Each leg of a garden gantry is a column of 20 x 60 mm, centred over a timber wall that is 39 mm thick when wet, with its lower end 28 mm above the wall's top. A 5 mm foot plate, 60 mm wide here and reaching 100 mm above the wall, must hang outside the wall with 2 to 3 mm to spare for cupping, and this part fills the space between column and plate. Four M5 screws pass through at 20 mm to either side of the column's middle, 38 and 58 mm above the wall, each drawn to 3 kN; the leg brings 60 N of weight and up to 60 N along the wall, in rain and sun, and the yearly need is 2,000.

The thickness comes first. Half the wet wall is 19.5 mm, the gap is 2.5 mm, and the column takes up 10 mm, so 12 mm remains.

The outline is 60 x 72 mm, from the column's end to the top of the foot plate, so the whole overlap is supported. The column's slots and rounded corners leave about 29 mm of its width in contact. Four screws at 3 kN then press with 12,000 / (29 x 72) = 6 MPa on average. Their middle lies 16 mm below the block's, so with stiff faces only the lowest 60 mm is pressed, and the pressure rises to 2 x 12,000 / (29 x 60) = 14 MPa at the lower end. That is about a fifth of acetal's yield stress, so a plastic will do, but it creeps and the screws lose some of their pull: they must be tightened again after a few days.

I choose acetal. It takes up little water, and this block weighs about 71 g, against 137 g in aluminium. Sun makes plain acetal chalk and crack, so the sheet must be a UV-stabilised grade. A flat shape with plain holes suits routing from 12 mm sheet, with the four 5.5 mm holes drilled in the same clamping. A laser would leave melted, slanting edges at this thickness, and acetal burns with a hardly visible flame and gives off formaldehyde. Corners are rounded by 3 mm. The loads of 60 N pass by friction between the clamped faces.

The model, in CadQuery:

```python
"""Foot block, lying flat: x runs along the wall from the column's middle, y is the height above the wall's top, z the thickness."""

import cadquery as cq

CELL = 20
BLOCK = 12
M5_CLEAR = 5.5
COLUMN_Z = 28
FOOT_TOP = 100
FOOT_SCREWS_Z = (38, 58)

FOOT_SCREWS = [(y, z) for y in (-CELL, CELL) for z in FOOT_SCREWS_Z]


def make_foot_block():
    return (
        cq.Workplane("XY")
        .center(0, (COLUMN_Z + FOOT_TOP) / 2)
        .rect(3 * CELL, FOOT_TOP - COLUMN_Z)
        .extrude(BLOCK)
        .edges("|Z")
        .fillet(3)
        .faces(">Z")
        .workplane(origin=(0, 0, BLOCK))
        .pushPoints(FOOT_SCREWS)
        .hole(M5_CLEAR)
    )


result = make_foot_block()
```
